- Two steel plates of a backgauge carriage lie in parallel planes, one higher than the other. This part joins them along their front; another member does so at the rear.
- Datum: the outer face of the lower plate (x = 0) and its top edge (z = 0).
- The lower plate is 147 mm high and reaches 15 mm further forward than the upper one.
- The upper plate is 15 mm thick, from x = 35 to x = 50, and runs from z = 35 to z = 335. Guide blocks are screwed to its face at x = 50, so nothing may stand beyond that face.
- Worst load, from a sheet hitting the gauge: 10 kN along z and 1.65 kN from front to rear, both across the 35 mm gap between the plates.
- Painted; 240 a year.

Only the 35 mm gap is critical, because there the rib works without a plate beside it. A flat bar of 50 × 15 mm fills the depth from x = 0 to x = 50 and uses the lower plate's 15 mm overhang. The pull gives 10,000 / 750 = 13 MPa. The cross force bends the short free length with 1,650 × 17.5 mm, another 15 MPa. The pull also enters at the rib's face, 25 mm off its middle, which can add 10,000 × 25 / 6,250 = 40 MPa. Under 70 MPa in S235 leaves a good margin for the welds.

The bar is 400 mm long. Its top is level with the upper plate, so it supports that plate's whole edge, and its lower end overlaps the lower plate by 65 mm for the weld.

It is sawn from stock flat bar and left plain. Nothing is screwed to it, and the carriage's guide faces are ground on the plates after welding.

CAD program (FreeCAD, mm):

```python
"""Front rib. The origin is the middle of its top end, which lies at x = 25 and z = 335 from the brief's datum."""

import FreeCAD as App
import Part
from FreeCAD import Vector

RIB_W = 50
RIB_T = 15
RIB_L = 400

result = Part.makeBox(RIB_W, RIB_T, RIB_L, Vector(-RIB_W / 2, -RIB_T / 2, -RIB_L))
Part.show(result)
```
